- Fixed point on a welding table; the operator brings the torch's wire to its tip from several directions to teach the robot where the tool's end is.
- Stands upright in a sleeve with a 19 mm bore, 30 mm deep.
- The tip must rise at least 80 mm above the sleeve, so that a leaning gas nozzle of 26 mm diameter clears it.
- The wire is 1.2 mm thick; the tip should be of like size.
- Must survive a 50 N sideways nudge from the robot.
- Spatter, damp gloves, no paint near the tip.
- Needed: 150 a year.

A point that is met from all sides should be round, so it is turned in one chucking and the tip runs true to the shank. Stainless 303 cuts cleanly and needs no coating that would blur the tip.

The piece is 125 mm long: 30 in the sleeve and 95 above it. The lower 30 mm is 18.9 mm in diameter, which leaves 0.05 mm all round for adhesive. Above that it is 19 mm.

The last 32 mm tapers from 13 mm to a flat of 1.5 mm, close to the wire's size. The slim cone lets a leaning nozzle come near. A sharper tip would bend first: under 50 N the highest stress lies about 2 mm below the end, where the cone is 2.25 mm thick, and is 32 × 50 × 2.1 / (π × 2.25³) = 94 MPa. That is well below yield.

CAD program (CadQuery, mm):

```python
"""Pointer. The point on which the tool centre is taught."""

import cadquery as cq

SLIDE = 0.1
POINTER_SLEEVE = (24, 80)
POINTER_D = 19
POINTER_H = 125
POINTER_SEAT = 50
POINTER_CONE = (13, 32)

shank, held, shoulder = POINTER_D - SLIDE, POINTER_SLEEVE[1] - POINTER_SEAT, POINTER_H - POINTER_CONE[1]

pointer = (
    cq.Workplane("XZ")
    .polyline([
        (0, 0),
        (shank / 2 - 1, 0),
        (shank / 2, 1),
        (shank / 2, held),
        (POINTER_D / 2, held + 1),
        (POINTER_D / 2, shoulder - 1),
        (POINTER_D / 2 - 1, shoulder),
        (POINTER_CONE[0] / 2, shoulder),
        (1.5 / 2, POINTER_H),
        (0, POINTER_H),
    ])
    .close()
    .revolve(360, (0, 0, 0), (0, 1, 0))
)

result = pointer
```
